- Keeps the heel of an ordinary shoe in place on an exoskeleton's foot.
- Datum: floor under the foot's middle; x to the rear, z up.
- Two side supports, with parallel inner faces 121 mm apart, stand on the foot plate.
- Each has holes at (42, 70) and (76, 70) for sleeve nuts. The nuts have 7 mm knurled barrels, which must not turn, and 2 mm heads on the shoe side.
- The foot plate's top is at z = 45 and its rear end at x = 145.
- Shoes up to 100 mm wide push back and sideways with about 100 N.
- The shoe must go in from above and in front.
- Dry indoor use, four a year.

A bent strip gives the heel a smooth wall with no joint behind it. I cut 3 mm ABS by laser and bend it hot into a U. No tool is needed beyond a round former.

The outside is 121 mm wide, to sit against both supports. Inside that leaves 115 mm, and 111 mm between the nut heads, so a 100 mm shoe has room. The bend is a half circle of 57.5 mm inside radius whose back reaches x = 148. The legs run straight forward to x = 30, past the front screws.

It stands from z = 48 to 100, 3 mm above the foot plate. The four holes are 6.8 mm. Holes of 7 mm, the size of the barrels, would leave the knurls nothing to bite, and the nuts could turn with their screws. At 6.8 mm the knurls cut in by 0.1 mm all round, and one key tightens each screw from outside. The corners at the front ends are rounded by 8 mm where the shoe slides in.

The model, in CadQuery:

```python
"""Heel loop. Its origin is the middle of its crown's lower outer edge."""

import cadquery as cq

UPRIGHT_GROOVE = 3
PLATE_W = 124
UPRIGHT_IN = PLATE_W / 2 - UPRIGHT_GROOVE  # from the foot's middle to the nearer side support's inner face; the other's is at PLATE_W / 2
HEEL_T, HEEL_Z, HEEL_H, HEEL_FRONT, HEEL_BACK = 3, 48, 52, 30, 148
HEEL_R = (UPRIGHT_IN + PLATE_W / 2) / 2 - HEEL_T
HEEL_CENTRE = HEEL_BACK - HEEL_T - HEEL_R
HEEL_BARREL, KNURL_BITE = 7, 0.2  # the nuts' barrels over their knurls; the holes are this much smaller, so that the nuts can't turn
BINDING_X, BINDING_Z, HEEL_SCREW_X = 42, 70, 76
SHELL_R = 8


def u_band(half, thickness, leg):
    """A band bent to a U: its crown's outside is at x = 0, its legs point to -x."""
    inner = half - thickness
    end = -half - leg
    return (
        cq.Workplane("XY")
        .moveTo(end, -half)
        .lineTo(-half, -half)
        .threePointArc((0, 0), (-half, half))
        .lineTo(end, half)
        .lineTo(end, inner)
        .lineTo(-half, inner)
        .threePointArc((-thickness, 0), (-half, -inner))
        .lineTo(end, -inner)
        .close()
    )


holes = (
    cq.Workplane("XZ")
    .pushPoints([(x - HEEL_BACK, BINDING_Z - HEEL_Z) for x in (BINDING_X, HEEL_SCREW_X)])
    .circle((HEEL_BARREL - KNURL_BITE) / 2)
    .extrude(PLATE_W, both=True)
)

loop = (
    u_band(HEEL_R + HEEL_T, HEEL_T, HEEL_CENTRE - HEEL_FRONT)
    .extrude(HEEL_H)
    .edges("|Y")
    .fillet(SHELL_R)
    .cut(holes)
)

result = loop
```
